- Body of an oil-filled case for control electronics in an underwater vehicle. A compensator keeps the oil within 0.1 bar of the sea.
- Datum: the tube's axis and each end face.
- Both ends take a lid with a 97.8 mm plug, 11 mm long. Its O-ring, of 3 mm cord, lies 5.5 mm in, in a groove 93.2 mm in diameter. Six M3 screws stand at radius 53.
- Inside: a board tray 160 mm long and 96.0 mm over its corners starts at one plug; leads need 25 mm beyond it.
- Outside: two clamps of 114.3 mm bore, centred 10 and 180 mm from one end.
- White mineral oil inside, sea water outside.
- 2 a year.

The clamps' 114.3 mm is the outside of 4 inch schedule 80 PVC pipe, which bears both oil and sea and needs no outside machining. At 210 mm long it leaves 188 mm between the plugs, for the 185 needed.

Raw pipe may be as narrow as 94.9 mm inside, less than the tray. It is therefore bored through to 97.2 mm, which leaves 0.6 mm on each side. Each end has a seat of 98.0 mm, 13 mm deep, where the 3 mm cord is squeezed into 2.4 mm, or 20%. A long bevel at the mouth leads the O-ring in.

The wall at the seat is 8.1 mm. M3 threads at radius 53 run through its middle, with about 2.5 mm on each side. 0.1 bar pushes a lid with 75 N, or 13 N a screw, so threads cut in the PVC are enough.

CAD program (CadQuery, mm):

```python
"""Housing tube. Its axis is z, and z = 0 is midway between its end faces, which are at z = -105 and z = 105."""

import cadquery as cq

SEAT_L = 13
HOUSING = dict(length=210, d=114.3, bore=97.2, seat=98, screws=53)

case = HOUSING

end, bore, seat = case["length"] / 2, case["bore"] / 2, case["seat"] / 2
inside = [(seat + 0.6, end), (seat, end - 1.6), (seat, end - SEAT_L), (bore, end - SEAT_L)]
tube = (
    cq.Workplane("XZ")
    .polyline([*inside, *[(r, -z) for r, z in reversed(inside)], (case["d"] / 2, -end), (case["d"] / 2, end)])
    .close()
    .revolve(360, (0, 0), (0, 1))
)
for way in (1, -1):
    screws = (
        cq.Workplane("XY", origin=(0, 0, way * end))
        .polarArray(case["screws"], 0, 360, 6)
        .circle(3 / 2)
        .extrude(-way * 12)
    )
    tube = tube.cut(screws)

result = tube
```
